- Brings alcohol from a flexible hose down to the inlet at the bottom of a rocket engine. It rides on the engine, which tilts 7° each way about x and about y, also about both at once.
- Datum: the centre of tilt, z upward, x and y level.
- Lower end: a compression fitting for 5/8 inch tube that looks upward at x = 0, y = 92. The tube bottoms in it at z = −396, 18 mm deep.
- Upper end: a hose union for the same tube, also 18 mm deep, looking along +x. To spare the hose, tilting should move it by no more than 25 mm sideways.
- The engine beside it reaches out to a radius of 69 mm.
- 0.8 kg/s at up to 24 bar, with hot exhaust below.
- One a year.

The hose lives longest near the centre of tilt. Left at the inlet it would swing by about 50 mm; at z = −133 it moves 133 × sin 7° + 92 × (1 − cos 7°) = 17 mm about one axis. So the tube rises 263 mm, turns once through 90° and runs 75 mm along x.

Both axes at full tilt set the rise. The upper end then moves up to 18.0 mm along x and 16.9 mm along y, together √(18.0² + 16.9²) = 24.7 mm, just within the 25 mm. A tube 5 mm lower, with a rise of 258 mm, would move 18.6 mm and 17.5 mm, together 25.5 mm: half a millimetre too far.

It is annealed 304, 15.875 × 1.2 mm, which bends cleanly, suits the compression fittings and stands the heat. At 24 bar the wall carries about 13 MPa, and the alcohol flows at 7 m/s.

The bend has a 38 mm radius. That leaves 37 mm of straight tube at the upper end: 18 for the union and 19 before the curve, so the ferrule grips round tube. Standing 92 mm out, the riser passes the engine's widest flange with 15 mm to spare. A single bend also means a single setting on the bender.

The model, in FreeCAD:

```python
"""Fuel riser. The origin is the tube's lower end, which lies at x = 0, y = 92, z = -396 from the centre of tilt; the axes point the same way."""

import FreeCAD as App
import Part
from FreeCAD import Vector

FEED_D = 15.875
FEED_WALL = 1.2
FEED_BEND = 38
SPACER_L = 78.5
GIMBAL_Z = 760
PLATE_T = 9.53
YOKE_H = 36
LEVER_Z = GIMBAL_Z - YOKE_H - PLATE_T
ELBOW_H = 26
ELBOW_ARM = 46
SOCKET_L = 18
INLET_Z = 27
INLET_FACE = 66
COLLAR_TOP = 297
INJECTOR_FLANGE = 10
DOME_H = 20
INJECTOR_TOP = COLLAR_TOP + INJECTOR_FLANGE
ENGINE_H = INJECTOR_TOP + DOME_H
ENGINE_Z = LEVER_Z - SPACER_L - ENGINE_H

FUEL_ELBOW = Vector(0, INLET_FACE, ENGINE_Z + INLET_Z)
RISER_Z, RISER_END = 627, 75
FUEL_RISER = [
    FUEL_ELBOW + Vector(0, ELBOW_H, ELBOW_ARM - SOCKET_L),
    Vector(0, INLET_FACE + ELBOW_H, RISER_Z),
    Vector(RISER_END, INLET_FACE + ELBOW_H, RISER_Z),
]
d = FEED_D
wall = FEED_WALL
radius = FEED_BEND

points = [p - FUEL_RISER[0] for p in FUEL_RISER]
height = points[1].z
length = points[2].x


def bent_rod(r):
    """A solid rod that goes up, bends and runs out along +x."""
    bend_z = height - radius
    upright = Part.makeCylinder(r, bend_z)
    disc = Part.Face(Part.Wire(Part.makeCircle(r, Vector(0, 0, bend_z))))
    bend = disc.revolve(Vector(radius, 0, bend_z), Vector(0, 1, 0), 90)
    run = Part.makeCylinder(r, length - radius, Vector(radius, 0, height), Vector(1, 0, 0))
    return upright.multiFuse([bend, run]).removeSplitter()


result = bent_rod(d / 2).cut(bent_rod(d / 2 - wall)).removeSplitter()
Part.show(result)
```
